A robot arm rides up and down on a carriage inside a cabinet. This part is the upright that carries the carriage's two rails.

- Heights are from its lower edge, which is welded to a foot plate. The roof allows 1,014 mm.
- Two rails, 28 mm wide and 880 mm long, stand 120 mm either side of the middle, from 124 mm up. Each takes eleven M8 screws at 80 mm pitch, the first at 164 mm. Their seats must lie in one plane after welding.
- Two upright ribs are welded to the front, with outer faces 165 mm from the middle. They are 8 mm thick and stand up to 286 mm out; the foot plate reaches 426 mm out.
- A stop block is held from behind by two M8 screws, 22 mm either side of the middle at 696 mm; it can be pushed up with 7.5 kN.
- Each of four rail blocks, in pairs 240 mm apart in height, pushes or pulls with about 4 kN at most.
- A hatch behind it is used to grease the lift.
- 200 a year.

The rails decide the form: a flat plate that can be welded first and made true afterwards. It is laser cut from 15 mm S235, 330 mm wide and 1,006 mm high. Once the ribs and foot are on, the plate is pressed straight to within 0.3 mm, since a welded plate of this length is easily 1 mm out of true. Two strips 32 mm wide are then milled 0.4 mm deep, which takes out the rest of the welding distortion where it matters and leaves the other faces rough. A grinding wheel would strike the ribs and the foot; a long, slim cutter on a boring mill passes the ribs, which stand 37 mm from each strip's middle. The strips start 100 mm up, since the spindle can't follow them right down to the foot. The cutter leaves their lower ends round, so they have their full width from 116 mm up, which is still 8 mm below the rails. The rail threads are tapped after that. The 14.6 mm left under the seats lets the M8 threads go right through, with no blind holes.

Three windows, 160 mm wide, take out about 13 kg and let a hand with a grease gun through from the hatch. They end 24 mm short of the rail seats. Between the upper two a band of 105 mm is left whole, because the stop block bolts there through two 9 mm holes.

CAD program (FreeCAD, mm):

```python
"""Mast plate, lying on its back: y is the height over the floor, with the lower edge at 226, and the front is at z = 15."""

import FreeCAD as App
import Part
from FreeCAD import Vector

BASE_TOP = 214
LIFT_STROKE = 500
PLATE_T, SPACER_L, BUFFER_POST, BUFFER_L = 12, 52, 70, 20
MAST_BOTTOM = BASE_TOP + PLATE_T
DRIVE_PLATE_TOP = MAST_BOTTOM + SPACER_L + PLATE_T
NUT_PLATE_Z = DRIVE_PLATE_TOP + BUFFER_POST + BUFFER_L
COLUMN_BOTTOM = NUT_PLATE_Z + PLATE_T
RAIL, RAIL_Y, RAIL_FROM, RAIL_L, RAIL_PITCH, RAIL_SEAT = (28, 26), 120, 350, 880, 80, 0.4  # size 30 profile rail
MAST_T = 15
MAST_HALF = 165
MAST_TOP = 1232
STOP_BLOCK, STOP_Z = (25, 70, 20), COLUMN_BOTTOM + LIFT_STROKE + BUFFER_L
CLEARANCE = {3: 3.4, 4: 4.5, 5: 5.5, 6: 6.6, 8: 9, 10: 11, 12: 13.5}
Z = Vector(0, 0, 1)


def drill(part, holes):
    """Cuts the holes from the part that is being built."""
    return part.cut([Part.makeCylinder(d / 2, depth, at, way) for at, way, d, depth in holes])


def plate(x0, x1, y0, y1, t, windows=()):
    """A flat piece on z = 0. Windows are (x, y, wide, high, corner radius)."""
    piece = Part.makeBox(x1 - x0, y1 - y0, t, Vector(x0, y0, 0))
    for x, y, wide, high, radius in windows:
        window = Part.makeBox(wide, high, t, Vector(x - wide / 2, y - high / 2, 0))
        upright = [e for e in window.Edges if e.BoundBox.ZLength > t / 2]
        piece = piece.cut(window.makeFillet(radius, upright))
    return piece


RAIL_SCREW_Z = [RAIL_FROM + RAIL_PITCH * (k + 0.5) for k in range(RAIL_L // RAIL_PITCH)]
RAIL_SEAT_W = RAIL[0] + 4
RAIL_SEAT_FROM = MAST_BOTTOM + 100  # the spindle gets no nearer to the foot
STOP_SCREW_AT = [(y, STOP_Z + STOP_BLOCK[2] / 2) for y in (-22, 22)]


def mast_rail_holes():
    return [(Vector(y, z, MAST_T - RAIL_SEAT), -Z, 8, MAST_T - RAIL_SEAT) for y in (-RAIL_Y, RAIL_Y) for z in RAIL_SCREW_Z]


def mast_stop_holes():
    return [(Vector(x, y, 0), Z, CLEARANCE[8], MAST_T) for x, y in STOP_SCREW_AT]


def mast_blank():
    return plate(-MAST_HALF, MAST_HALF, MAST_BOTTOM, MAST_TOP, MAST_T, windows=[(0, 430, 160, 250, 30), (0, 725, 160, 240, 30), (0, 1065, 160, 230, 30)])


def rail_seat(x):
    r = RAIL_SEAT_W / 2
    z = MAST_T - RAIL_SEAT
    left, right = Vector(x - r, RAIL_SEAT_FROM + r, z), Vector(x + r, RAIL_SEAT_FROM + r, z)
    sides = Part.makePolygon([left, Vector(x - r, MAST_TOP + r, z), Vector(x + r, MAST_TOP + r, z), right])
    end = Part.Arc(right, Vector(x, RAIL_SEAT_FROM, z), left).toShape()
    return Part.Face(Part.Wire(sides.Edges + [end])).extrude(Z * RAIL_SEAT)


mast = mast_blank()
for x in (-RAIL_Y, RAIL_Y):  # the strips run out over the top, and end round below
    mast = mast.cut(rail_seat(x))
mast = drill(mast, mast_rail_holes() + mast_stop_holes())

result = mast
Part.show(result)
```
